In a spring-applied motor brake this is the fixed plate against which a friction disc is pressed with 590 N; it takes half of the brake's 19.8 N m. Take the face toward the disc as the datum. The disc bears between 72 and 96 mm diameter. Four pillars, 7 mm in diameter, meet this face on a 104 mm circle, at 45° and every quarter turn, and M4 screws with 2.2 mm heads come through from the far side. A live circuit board lies 8.75 mm from the datum on that side, and the heads need 2.5 mm of air to it. A hub 54 mm across its corners turns inside. Two 1.4 mm leads pass on the 180° side, 52.6 mm out from the axis and 2.75 and 4.75 mm off the middle line. The room is 115 mm across. We need 10,000 a year.

The board sets the thickness: 8.75 less 2.5 of air and 2.2 of screw head leaves 4.05 mm. I use 3.8 mm, which gives 2.75 mm of air.

The plate is blanked from DC01 in a compound die. Both faces are then ground, because the disc needs a flat partner and the pillars a true seat, and it is zinc plated. It is 112 mm across with a 57 mm bore, which passes the hub with 1.5 mm to spare all round.

The screws lie in 4.5 mm notches open to the rim. Closed holes on the 104 mm circle would leave only 1.75 mm of edge in 3.8 mm sheet, too thin to punch cleanly. A wider notch, 12 mm by 5 mm deep with rounded corners, clears the two leads.

The part in OpenSCAD (millimetres):

```openscad
// End plate. The face toward the disc, the datum, is at z = 3.8; the screw heads lie on the face at z = 0.

$fn = 192;

CLEARANCE_M4 = 4.5;
BRAKE_D = 112;
END_PLATE_T = 3.8;
PLATE_BORE = 57;
SPACER_COUNT = 4;
SPACER_PCD = 104;
NOTCH_W = 12;
PLATE_NOTCH = 5;

module slot(length, width) {
    hull()
        for (x = [-length / 2, length / 2])
            translate([x, 0]) circle(d = width);
}

module rounded_rectangle(length, width, r) {
    offset(r = r)
        square([length - 2 * r, width - 2 * r], center = true);
}

// A ring with notches for the pillars' screws, and one for the leads.
module brake_plate_outline(notch) {
    difference() {
        circle(d = BRAKE_D);
        circle(d = PLATE_BORE);
        for (i = [0 : SPACER_COUNT - 1])
            rotate((i + 0.5) * 360 / SPACER_COUNT)
                translate([SPACER_PCD / 2 + 5, 0])
                    slot(10, notch);
        translate([-BRAKE_D / 2, 0])
            rounded_rectangle(2 * PLATE_NOTCH, NOTCH_W, 2.5);
    }
}

linear_extrude(height = END_PLATE_T)
    brake_plate_outline(CLEARANCE_M4);
```
